Warm nitrogen, up to 50 °C, flushes this cryopump every few weeks. Your part carries it from the customer's 3/8 inch line through the vessel's top plate and releases it inside the radiation shield.

Datum is the top of the plate, which is stainless 304 and 12 mm thick, with a vertical 10.1 mm hole for the part. The joint there must hold 1e-8 mbar.

Below the plate the part passes through the shield's floor, which lies from 45.2 to 48.2 mm under the datum. The hole in it is 16 mm wide and concentric with ours. The shield is at about 80 K and our part at room temperature, so they may not touch; keep 3 mm. Charcoal on a cold panel begins 67 mm under the datum.

Above the plate, a compression fitting for 9.53 mm tube grips the last 17 mm. It serves as the cap between purges. We build 400 pumps a year, with one purge inlet each.

The job is a straight gas passage that ends beyond the shield's floor, so that nitrogen reaches the cold panels and not just the gap outside the shield.

I take thick-walled 304 tube, 10 mm outside with a 6 mm bore, and weld it into the 10.1 mm hole. It leaves 3 mm all round in the shield's 16 mm hole.

The length is 86 mm. Of this, 51 mm lies below the top of the plate, which brings the mouth 2.8 mm past the shield's floor and leaves 16 mm to the charcoal. The other 35 mm stands above.

A 3/8 inch fitting does not go over 10 mm tube, so the upper 22 mm is turned down to 9.53 mm. That covers the 17 mm grip with 5 mm to spare. The wall there is still (9.53 - 6) / 2 = 1.77 mm, for the ferrule to bite on. Between the turned end and the plate, 13 mm of full tube keeps the weld away from the fitting's surface.

CAD program (OpenSCAD, mm):

```openscad
// Purge tube, upright. z = 0 is its lower mouth; the top of the vessel's plate is at z = 51.

$fn = 96;

PURGE_D = 10;
PURGE_WALL = 2;
PURGE_L = 86;
PURGE_END = [9.53, 22];

eps = 0.01;

module disc(d, z0, z1) {
    translate([0, 0, z0])
        cylinder(d = d, h = z1 - z0);
}

module make_ring(outer, inner, length) {
    difference() {
        disc(outer, 0, length);
        disc(inner, -eps, length + eps);
    }
}

module groove(d0, d1, z0, z1) {
    rotate_extrude()
        translate([d0 / 2, z0])
            square([(d1 - d0) / 2, z1 - z0]);
}

difference() {
    make_ring(PURGE_D, PURGE_D - 2 * PURGE_WALL, PURGE_L);
    groove(PURGE_END[0], PURGE_D + 2 * eps, PURGE_L - PURGE_END[1], PURGE_L + eps);
}
```
